This half of the toy's left leg carries the hip joint. Datum: hip axis and the joint plane; places (back, up), depths inward, mm.

- Torso: a web from 12.1 to 13.9 deep with a hole Ø9.2. The leg turns in it, ±8°.
- Hip lever, turning with the leg: hole Ø9.1 with flats 6.5 apart, 14.05 to 17.25 deep; then a sleeve, bore Ø6.15, to 24.8. The sleeve's bearing is centred 22.8 deep. A 2.3 x 8 screw clamps it from its end.
- Fixed rod Ø3 at (12, -6.5): the leg stops against it.
- Outer half: hip socket Ø8.3, from 4.6 outward; 2.3 mm screws at (-19.4, -34.6), (21, -35.4), driven from this side into posts whose Ø5 ends reach 1 deep, and at (-15.6, 0.5), from the other.
- Shoe: peg Ø6 at (2, -51), ending 21 deep.
- Inside the leg, both centred on the joint plane: the shoe's gearbox with its motor, 17.7 wide and reaching up to -12.8; behind it a link, 5 thick, that keeps the shoe level. The link hangs on the rod, bows back to (15.6, -19.7) and ends at (14, -57.5). A rib in this half guides its side.
- Two motor wires, Ø0.9, already plugged, enter near the hip.

Worst load: 30 N sideways, 59.5 below and 44 ahead of the hip. 200,000 yearly; price matters.

The price speaks for a hip with no separate shaft. Journal, key and pin are moulded with the ABS shell, in steps of 9, 9 with flats, and 6 mm, all drawn inward.

- They stand on an 8 mm strut that crosses the leg and ends in the outer half's socket, so the thin wall doesn't carry the hip alone. A 4.4 mm core keeps it from sinking.
- An 11.2 mm boss faces the web with 0.15 mm of play.
- With bearings 9.8 mm apart, the push puts 182 N and 135 N on the inner one. Where the key starts, 8.75 mm away, that gives about 17 + 24 = 41 MPa at its corner. ABS yields near there, so this is the first thing to test.
- The pin ends 0.2 mm inside the sleeve, so the screw clamps the lever.
- A slot, 4 mm wide, runs past the rod, and its ends stop the leg at 8°.
- The wires' notch is open to the joint, so they are laid in with their plug on.

CAD program (FreeCAD, mm):

```python
"""Left leg inner. The hip axis lies at y = 0, z = 69, and the joint plane at x = 0; -x is inward, +y back and +z up."""

import math
import FreeCAD as App
import Part
from FreeCAD import Vector

LIMB_WALL = 1.5
RIB = 1.3
DRAFT, RIB_DRAFT, SKIN_DRAFT = 1, 0.6, 2
PAD = 0.8
PLAY = 0.2  # in running fits
PILOT_D = 1.8
PILOT_DEPTH = 9
CLEAR_D = 2.5
POST_D, SPIGOT, TUBE_D, WELL_D, SEAT = 5, 1, 7.4, 5, 2.6
HIP_Z = 69
ANKLE = (2, 18)  # y, z
LEG_X = 31
LINK_OFFSET = (12, -6.5)  # from hip and ankle to the pins of the link that keeps the shoe level
HIP_SWING = 8
HIP_WEB_X = 18
WEB = 1.8
HIP_D, HIP_FLATS, HIP_PIN_D, STRUT_D, STRUT_END = 9, 6.4, 6, 8, 7
SLEEVE_END = 6.2
LEVER_T = 3.2
LEVER_X = HIP_WEB_X - WEB / 2 - 0.15 - LEVER_T / 2
ROD_D = 3
LINK_T = 5
LINK_BOW = ((13.8, 35), (15.6, 49.3), (12.3, 56))
THIGH = ((57, -16.5, 18, 10, 2.5), (62, -17, 18.5, 10.5, 2.5), (68, -17, 18.5, 10.5, 2.4), (72.5, -14, 16, 10, 2.3), (75.5, -9.5, 11.5, 8, 2.2), (77, -5.5, 6.5, 5, 2))
INNER_THIGH = tuple((z, a, b, 0.82 * depth, n) for z, a, b, depth, n in THIGH)
KNEE = ((45.5, -19.5, 20, 11.8, 2.6), (50, -20.5, 21, 12.5, 2.6), (55, -20.5, 21, 12.5, 2.5), (59.5, -18, 19.3, 11, 2.5))
SHIN = ((6, -32.5, 28.5, 22.1, 2.7), (18, -32, 28, 22.1, 2.6), (30, -29.8, 26, 19.2, 2.3), (40, -25, 23.2, 15.2, 2.3), (48, -18.8, 19.3, 11.2, 2.5))
TOE_ARCH = ((-36, 32), (-29.5, 30.3), (-23, 26), (-18, 20.2), (-14.3, 13.7), (-10.8, 7))
HEEL_ARCH = ((9, 7), (13.5, 13), (16.5, 22), (22, 27.5), (32, 30))
SHIN_BAND = ((-36, 43), (-25, 40), (-20.5, 35.5), (-16.5, 30), (-12.5, 22.4), (-7.7, 14), (-1, 8.8))
ANKLE_DISC_R, ANKLE_DISC_X, ANKLE_PEG_D, ANKLE_PEG_X = 7.8, 23.2, 6, 21
HIP_SCREW = (-15.6, 69.5)
BARREL_D = 8
BARREL = (4.4, 6.1)
SHIN_SCREWS, SHIN_WELL_D = ((-19.4, 34.4), (21, 33.6)), 5.6
WIRE_NOTCH = (-7.8, 72)
WIRE_NOTCH_W = 3


def step(at, distance, angle):
    return at[0] + distance * math.cos(math.radians(angle)), at[1] + distance * math.sin(math.radians(angle))


def even(rows, count):
    """Rows at even steps, on curves that pass through the given ones and never overshoot them."""
    steps = [math.hypot(b[0] - a[0], max(abs(v - u) for u, v in zip(a[1:4], b[1:4]))) for a, b in zip(rows, rows[1:])]
    rates = [[(v - u) / h for u, v in zip(a, b)] for a, b, h in zip(rows, rows[1:], steps)]
    slopes = [rates[0], *([2 * p * q / (p + q) if p * q > 0 else 0 for p, q in zip(a, b)] for a, b in zip(rates, rates[1:])), rates[-1]]
    out = []
    for i in range(count):
        s, k = i * sum(steps) / (count - 1), 0
        while k < len(steps) - 1 and s > steps[k]:
            s, k = s - steps[k], k + 1
        t, h = s / steps[k], steps[k]
        out.append([(1 + 2 * t) * (1 - t) ** 2 * a + t * (1 - t) ** 2 * h * p + t * t * (3 - 2 * t) * b + t * t * (t - 1) * h * q for a, b, p, q in zip(rows[k], rows[k + 1], slopes[k], slopes[k + 1])])
    return out


def grown(rows, grow, ends):
    """The rows of the surface that lies grow outside them; ends says how far the bottom and the top move out."""
    fine = even(rows, 60)
    low, high = rows[0][0] - ends[0], rows[-1][0] + ends[1]
    levels = sorted({low, high, *(r[0] for r in rows if low + 1.5 < r[0] < high - 1.5)})
    columns = []
    for i, way in ((1, -1), (2, 1), (3, 1)):
        line = []
        for a, r, b in zip([fine[0], *fine], fine, [*fine[1:], fine[-1]]):
            lean = math.atan2(way * (b[i] - a[i]), b[0] - a[0])
            z = r[0] - grow * math.sin(lean)
            if not line or z > line[-1][0]:
                line.append((z, r[i] + way * grow * math.cos(lean)))
        columns.append(line)
    columns.append([(r[0], r[4]) for r in fine])

    def value_at(line, z):
        k = min(max(sum(p[0] <= z for p in line), 1), len(line) - 1)
        (z0, a), (z1, b) = line[k - 1], line[k]
        return a + (b - a) * (z - z0) / (z1 - z0)

    return [(z, *(value_at(line, z) for line in columns)) for z in levels]


def arch(u0, u1, high, n, foot):
    """Points and end tangents of half a section: u0 to u1 wide at foot, rising to high with draft. n: 2 an ellipse, 3 full."""
    half, rise = (u1 - u0) / 2, high - foot
    lean = rise * math.tan(math.radians(SKIN_DRAFT))
    turns = [k * math.pi / 200 for k in range(201)]
    lifts = [math.sin(t) ** (2 / n) if 0 < k < 200 else 0 for k, t in enumerate(turns)]
    fine = [Vector((u0 + u1) / 2 + (half - lean * r) * math.copysign(abs(math.cos(t)) ** (2 / n), math.cos(t)), foot + rise * r, 0) for t, r in zip(turns, lifts)]
    run = [0]
    for a, b in zip(fine, fine[1:]):
        run.append(run[-1] + (b - a).Length)
    points = [fine[0]]
    for k in range(1, 10):
        s = run[-1] * k / 10
        i = sum(r <= s for r in run) - 1
        points.append(fine[i] + (fine[i + 1] - fine[i]) * ((s - run[i]) / (run[i + 1] - run[i])))
    points.append(fine[-1])
    return points, [Vector(-lean, way * rise, 0).normalize() * (run[-1] / 10) for way in (1, -1)]


def clamped_spline(points, start, end):
    """A cubic through the points at the parameters 0, 1, 2 and so on, with the given derivatives at its ends."""
    last = len(points) - 1
    rest, share = points[0] + start * (1 / 3), 0
    rows = []
    for i in range(1, last):
        before = 1 / 4 if i == 1 else 1 / 6
        after = 1 / 4 if i == last - 1 else 1 / 6
        pivot = 1 - before - after - before * share
        rest, share = (points[i] - rest * before) * (1 / pivot), after / pivot
        rows.append((rest, share))
    poles = [points[-1], points[-1] - end * (1 / 3)]
    for rest, share in reversed(rows):
        poles.append(rest - poles[-1] * share)
    poles += [points[0] + start * (1 / 3), points[0]]
    curve = Part.BSplineCurve()
    curve.buildFromPolesMultsKnots(poles[::-1], [4] + [1] * (last - 1) + [4], [float(k) for k in range(last + 1)], False, 3)
    return curve


def half_body(rows, grow=0, ends=None, count=12):
    """Half of a smooth body, lofted up Z through rows (z, from, to, depth, n): from and to lie on the parting, depth is along -x.
    grow moves its surface out; a body that is shrunk is a room, and reaches 1 past the parting. The flat ends have draft."""
    across = Vector(0, 1, 0)
    levels = even(grown(rows, grow, ends or (grow, grow)), count)
    sections = []
    for k, (z, *size) in enumerate(levels):
        up = Vector(-1, 0, math.tan(math.radians(DRAFT)) * (1 - 2 * k / (count - 1)))
        points, ways = arch(*size, -1 if grow < 0 else 0)
        points = [across * p.x + up * p.y + Vector(0, 0, z) for p in points]
        curve = clamped_spline(points, *(across * w.x + up * w.y for w in ways))
        sections.append(Part.Wire([curve.toShape(), Part.makeLine(points[-1], points[0])]))
    return Part.makeLoft(sections, True, False, False, 8)


def spot(at, height=0):
    """The point at (y, z), height inward of the joint plane."""
    return Vector(-height, at[0], at[1])


def stud(at, d, low, high, draft=0):
    """A round of diameter d at low; with draft it widens toward high."""
    base, way, length = spot(at, low), Vector(low - high, 0, 0), abs(high - low)
    if not draft:
        return Part.makeCylinder(d / 2, length, base, way)
    return Part.makeCone(d / 2, d / 2 + length * math.tan(math.radians(draft)), length, base, way)


def prism(outline, length):
    """The outline, drawn inward."""
    return Part.Face(outline).extrude(Vector(-length, 0, 0))


def polygon(points, height):
    return Part.makePolygon([spot(p, height) for p in (*points, points[0])])


def oblong(u0, u1, v0, v1, height):
    return polygon(((u0, v0), (u1, v0), (u1, v1), (u0, v1)), height)


def smooth(points):
    curve = Part.BSplineCurve()
    curve.interpolate(points)
    return curve


def curved(curve, corners, height):
    """An outline of a smooth curve and straight lines through the corners."""
    points = [spot(p, height) for p in curve]
    lines = Part.makePolygon([points[-1], *(spot(p, height) for p in corners), points[0]])
    return Part.Wire([smooth(points).toShape(), *lines.Edges])


def stadium(a, b, width, height):
    a, b = spot(a, height), spot(b, height)
    along = (b - a).normalize() * (width / 2)
    side = Vector(0, -along.z, along.y)
    return Part.Wire([
        Part.makeLine(a - side, b - side),
        Part.Arc(b - side, b + along, b + side).toShape(),
        Part.makeLine(b + side, a + side),
        Part.Arc(a + side, a - along, a - side).toShape(),
    ])


def pilot(at, mouth, end, most=PILOT_DEPTH):
    """A cored hole for a tapping screw, at its size 3 in from the mouth."""
    way, depth = math.copysign(1, end - mouth), min(abs(end - mouth), most)
    return stud(at, PILOT_D + 10 * math.tan(math.radians(RIB_DRAFT)), mouth - 2 * way, mouth + depth * way, -RIB_DRAFT)


def tubes(places, d=WELL_D, low=-2, high=45):
    return [stud(at, d + TUBE_D - WELL_D, low, high, RIB_DRAFT) for at in places]


def funnel(at, d, mouth, size):
    """The lead-in of a hole that runs inward from its mouth."""
    return stud(at, d - 0.1, mouth + size + 0.05, mouth - 0.1, 45)


def wells(places, d=WELL_D, post_d=POST_D):
    """What a screw needs in the half that its head bears on: the well, the clearance hole and the seat of the post's spigot."""
    tools = []
    for at in places:
        tools += [stud(at, d, SEAT, 50, RIB_DRAFT), stud(at, CLEAR_D, 0, SEAT + 1), stud(at, post_d + PLAY, -1, SPIGOT),
                  funnel(at, post_d + PLAY, 0, 0.3)]
    return tools


def rib(u0, u1, v0, v1, low=-2, high=45, draft=RIB_DRAFT):
    by = abs(high - low) * math.tan(math.radians(draft))
    return Part.makeLoft([oblong(u0, u1, v0, v1, low), oblong(u0 - by, u1 + by, v0 - by, v1 + by, high)], True, True)


def hip_key(low, high, grow=0):
    flats = HIP_FLATS / 2 + grow
    return stud((0, HIP_Z), HIP_D + 2 * grow, low, high, -RIB_DRAFT).common(rib(-flats, flats, HIP_Z - 10, HIP_Z + 10, low, high, -RIB_DRAFT))


HIP_SHOULDER = LEG_X - HIP_WEB_X - WEB / 2 - 0.15  # where the hip's boss bears on the torso's web


def leg_bodies(grow=0):
    """Shin, knee and thigh. Shrunk, they run into one another and open at the bottom."""
    ends = ((2, grow), (1.5, grow), (2, grow)) if grow < 0 else (None, None, None)
    return [half_body(rows, grow, end) for rows, end in zip((SHIN, KNEE, INNER_THIGH), ends)]


def corner(curve, near, far, radius):
    """The round between a rising curve and the level line at its near end: the curve's parameter there, and three points of the arc."""
    edge, level = curve.toShape(), curve.value(near).z + radius
    for _ in range(60):
        u = (near + far) / 2
        point, way = edge.valueAt(u), edge.tangentAt(u)
        centre = point + Vector(0, -way.z, way.y) * radius
        if centre.z < level:
            near = u
        else:
            far = u
    foot = centre - Vector(0, 0, radius)
    middle = centre + (point + foot - centre * 2).normalize() * radius
    return u, point, middle, foot


def leg_arches():
    """The cut-outs over toe and heel."""
    outlines = []
    for height, inward, lift in ((-2, 0, 0), (26, 0.4, 0.45)):  # for draft
        toe, heel = ([spot((y + way * inward, z + lift), height) for y, z in points] for points, way in ((TOE_ARCH, 1), (HEEL_ARCH, -1)))
        front, back = smooth(toe), smooth(heel)
        u, a, b, c = corner(front, front.LastParameter, front.FirstParameter, 2.5)
        v, d, e, f = corner(back, back.FirstParameter, back.LastParameter, 2.5)
        outlines.append(Part.Wire([
            front.toShape(front.FirstParameter, u),
            Part.Arc(a, b, c).toShape(),
            Part.makeLine(c, f),
            Part.Arc(f, e, d).toShape(),
            back.toShape(v, back.LastParameter),
            *Part.makePolygon([heel[-1], spot((heel[-1].y, 0), height), spot((toe[0].y, 0), height), toe[0]]).Edges,
        ]))
    return Part.makeLoft(outlines, True, True)


def leg_half(outside, inside):
    band = curved(SHIN_BAND, ((SHIN_BAND[-1][0] + 3, 3), (SHIN_BAND[0][0], 3)), -1)
    disc = stud(ANKLE, 2 * ANKLE_DISC_R, ANKLE_DISC_X, 17, 12)
    socket = stud(ANKLE, ANKLE_PEG_D + 3, ANKLE_PEG_X - 2.3, 25, DRAFT)
    link_guide = rib(LINK_BOW[1][0] - 4.5, 25, 53, 53 + RIB, low=LINK_T / 2 + 0.3, high=15)
    chevron = polygon([(ANKLE[0] + u, ANKLE[1] + v) for u, v in ((-5.3, -5), (1, 1.5), (3.2, 1), (3.2, -6.3), (2, -6.6), (2, -0.2), (1.4, -0.1), (-4.4, -5.9))], ANKLE_DISC_X - 0.3)

    shin, *others = leg_bodies(-LIMB_WALL)
    room = shin.multiFuse(others).removeSplitter()
    room = room.cut([socket, link_guide, *inside])

    shin, *others = leg_bodies()
    half = shin.multiFuse(others).removeSplitter()
    half = half.fuse(half_body(SHIN, PAD, (-0.2, 0)).common(prism(band, 31))).removeSplitter()
    half = half.multiFuse([disc, *outside]).removeSplitter()
    half = half.cut(room)
    return half.cut([leg_arches(), stud(ANKLE, ANKLE_PEG_D + PLAY, 15, ANKLE_PEG_X + PLAY), prism(chevron, 25 - ANKLE_DISC_X + 0.3)])


def rod_slot():
    """Lets the leg swing past the link rod, which stops it at both ends."""
    radius, angle = math.hypot(*LINK_OFFSET), math.degrees(math.atan2(LINK_OFFSET[1], LINK_OFFSET[0]))
    swing = HIP_SWING - math.degrees(0.47 / radius)
    return prism(stadium(*(step((0, HIP_Z), radius, angle + s * swing) for s in (-1, 1)), ROD_D + 1, -1), 11)


def wire_notch():
    end = step(WIRE_NOTCH, 7, 110)
    wider = WIRE_NOTCH_W + 2 * 11 * math.tan(math.radians(DRAFT))
    return Part.makeLoft([stadium(WIRE_NOTCH, end, WIRE_NOTCH_W, -1), stadium(WIRE_NOTCH, end, wider, 10)], True, True)


def make_left_leg_inner():
    """The hip's journal, key and pin stand on a hollow strut that crosses the leg into the outer half."""
    hip = (0, HIP_Z)
    lever, key_end, pin_end = LEG_X - LEVER_X - LEVER_T / 2, LEG_X - LEVER_X + LEVER_T / 2, LEG_X - SLEEVE_END - PLAY
    barrel = stud(HIP_SCREW, BARREL_D, 0, BARREL[1], -DRAFT)
    inner = leg_half(
        [barrel, stud(hip, HIP_D + 2.2, HIP_SHOULDER, 4, DRAFT)],
        [*tubes(SHIN_SCREWS[:1], SHIN_WELL_D), *tubes(SHIN_SCREWS[1:]), stud(HIP_SCREW, BARREL_D - 0.6, -2, 12, DRAFT)],
    )
    strut = stud(hip, STRUT_D, -STRUT_END, HIP_SHOULDER - 1, RIB_DRAFT)
    strut = strut.makeChamfer(0.4, [e for e in strut.Edges if e.BoundBox.XMin > STRUT_END - 0.1])
    pin = stud(hip, HIP_PIN_D, key_end, pin_end, -RIB_DRAFT)
    pin = pin.makeChamfer(0.4, [e for e in pin.Edges if e.BoundBox.XMax < 0.1 - pin_end])
    inner = inner.multiFuse([strut, stud(hip, HIP_D, HIP_SHOULDER, lever, -RIB_DRAFT)]).removeSplitter()
    inner = inner.multiFuse([hip_key(lever, key_end, -0.04), pin]).removeSplitter()
    inner = inner.cut([*wells(SHIN_SCREWS[:1], SHIN_WELL_D), *wells(SHIN_SCREWS[1:]), rod_slot(), wire_notch()])
    inner = inner.cut([pilot(HIP_SCREW, 0, BARREL[1] - 0.9), pilot(hip, pin_end, 0), stud(hip, 4.4, lever - 0.5, -STRUT_END - 1, RIB_DRAFT)])
    return inner.removeSplitter()


result = make_left_leg_inner()
Part.show(result)
```
